Inside each link pivot of a lifting arm, two sealed roller bearings of 30 x 62 x 25 mm sit flush with the ends of a boss 108 mm long, bored to 55 mm between them. The spacer keeps their inner rings apart; these are 40 mm across at the face, and the seals and outer rings beside them must not be touched. A 29.98 mm pin is later pushed through both bearings and the spacer, blind, while the heavy link hangs in its fork. With four pivots an arm, 240 are needed a year.

The length follows from the bearings: 108 - 2 x 25 = 58 mm. The real problem is the blind pin, because a plain sleeve would drop to the bottom of the boss and block it.

So the spacer centres itself. Its belly is 54.4 mm in the 55 mm bore and can sink by only 0.3 mm. Its own bore is 30.8 mm, which leaves the pin 0.41 mm all round. Even at its lowest the pin passes, and a 1 mm chamfer at each end leads it in.

At both ends a nose of 38 mm diameter, 2 mm long, meets the inner ring only and holds the belly away from the seals. The load is plain compression, so S235 is enough. The spacer is turned from thick tube and zinc plated.

CAD program (CadQuery, mm):

```python
"""Inner spacer. Its belly fills the boss, so that it lies in line for the pin; its noses touch the inner rings only."""

import cadquery as cq

BOSS_L = 108
BOSS_BORE = 55
LINK_BEARING = dict(bore=30, outside=62, width=25)  # sealed 22206-2RS: with the arm's outer half swung square to the link, 21 kN on a static rating of 60 kN
SPACER_D = 38
PIN_D = 30


def turned(points):
    """The half section of a round piece: (diameter, z) at each corner."""
    return cq.Workplane("XZ").polyline([(d / 2, z) for d, z in points]).close()


length, belly, bore = BOSS_L - 2 * LINK_BEARING["width"], BOSS_BORE - 0.6, PIN_D + 0.8
end = [(bore, 1), (bore + 2, 0), (SPACER_D, 0), (SPACER_D, 2), (belly - 2, 2), (belly, 3)]
piece = turned(end + [(d, length - z) for d, z in end[::-1]]).revolve(360, (0, 0), (0, 1))

result = piece
```
